In a fogging chamber, ultrasonic discs throw small fountains up from the liquid. Drops must not fly straight into the fog's outlet in the lid, yet the fog has to get there freely.

1. The outlet has a bore of 71 mm and an outside of 75 mm, and opens in the lid's flat underside.
2. Its axis lies 45 mm behind that of the round pot, whose inner radius is 105 mm.
3. The lid has M4 threads 57 mm to the left and right of the outlet's axis.
4. The liquid's surface is 73 mm under the lid.
5. The way past this piece should be about as wide as the outlet itself.
6. It hangs in fog of hypochlorous solution, and carries only splashes.

The need is 120 a year.

A plate hung across the outlet catches the drops, and the fog goes round it. I bend it as a hat from 1 mm 316 sheet and screw its two feet to the lid. The solution can pit even this steel in time, first in the gaps under the feet and the screw heads, so these must be looked at whenever the chamber is cleaned.

The hat is 96 mm wide and 20 mm high inside, and open at both ends. The two openings come to 2 × 96 × 20 = 3,840 mm², against 3,960 mm² for the 71 mm bore, so it hardly throttles the fog.

It is 70 mm long, which covers the bore to within half a millimetre at each end. Behind, little more length would fit: its rear corners already lie 102 mm from the pot's axis, and the wall stands at 105. The front corners lie only 65 mm from it, and 20 mm more would fit there. Slanting drops may still get in at the ends; a trial must show how many. If too many come in at the front, the hat must grow that way.

The feet are 16 mm deep, with 4.5 mm holes. The plate's underside stays 52 mm above the liquid.

CAD program (build123d, mm):

```python
"""Baffle. Keeps the discs' fountains out of the outlet.

Drawn upside down: the origin lies on the outlet's axis at the lid's underside, x points forward and z down to the liquid.
"""

from build123d import *

POT_T = 1
BAFFLE, BAFFLE_SCREWS = (70, 96, 20), 114
CLEAR = {3: 3.4, 4: 4.5, 5: 5.5, 6: 6.6, 8: 9}
Z = Vector(0, 0, 1)


def shifted(points, by, closed=False):
    """A polyline moved to its left."""
    spots = [Vector(*p) for p in points]
    ends = spots[-1:] + spots + spots[:1] if closed else spots
    lefts = [Z.cross((b - a).normalized()) for a, b in zip(ends, ends[1:])]
    lefts = lefts if closed else [lefts[0], *lefts, lefts[-1]]
    return [tuple(p + (a + b) * (by / (1 + a.dot(b))))[:2] for p, a, b in zip(spots, lefts, lefts[1:])]


def bent(points, t, r):
    """The section of a sheet that lies left of a polyline, with the inside radius r at its bends."""
    other = shifted(points, t)
    with BuildSketch() as section:
        Polygon(*points, *other[::-1], align=None)
        for a, b, c, twin in zip(points, points[1:], points[2:], other[1:]):
            left = (Vector(*b) - Vector(*a)).cross(Vector(*c) - Vector(*b)).Z > 0
            for corner, radius in ((b, r + t * left), (twin, r + t * (not left))):
                fillet(section.vertices().sort_by_distance((*corner, 0))[0], radius)
    return section.sketch


def hat(half, high, foot, t, r):
    """The section of a hat on its feet, half wide and high inside."""
    return bent([(-half - foot, 0), (-half, 0), (-half, high), (half, high), (half, 0), (half + foot, 0)], t, r)


with BuildPart() as baffle:
    extrude(Plane.YZ * hat(BAFFLE[1] / 2, BAFFLE[2], 16, POT_T, POT_T), amount=BAFFLE[0] / 2, both=True)
    with GridLocations(0, BAFFLE_SCREWS, 1, 2):
        Hole(CLEAR[4] / 2)

result = baffle.part
```
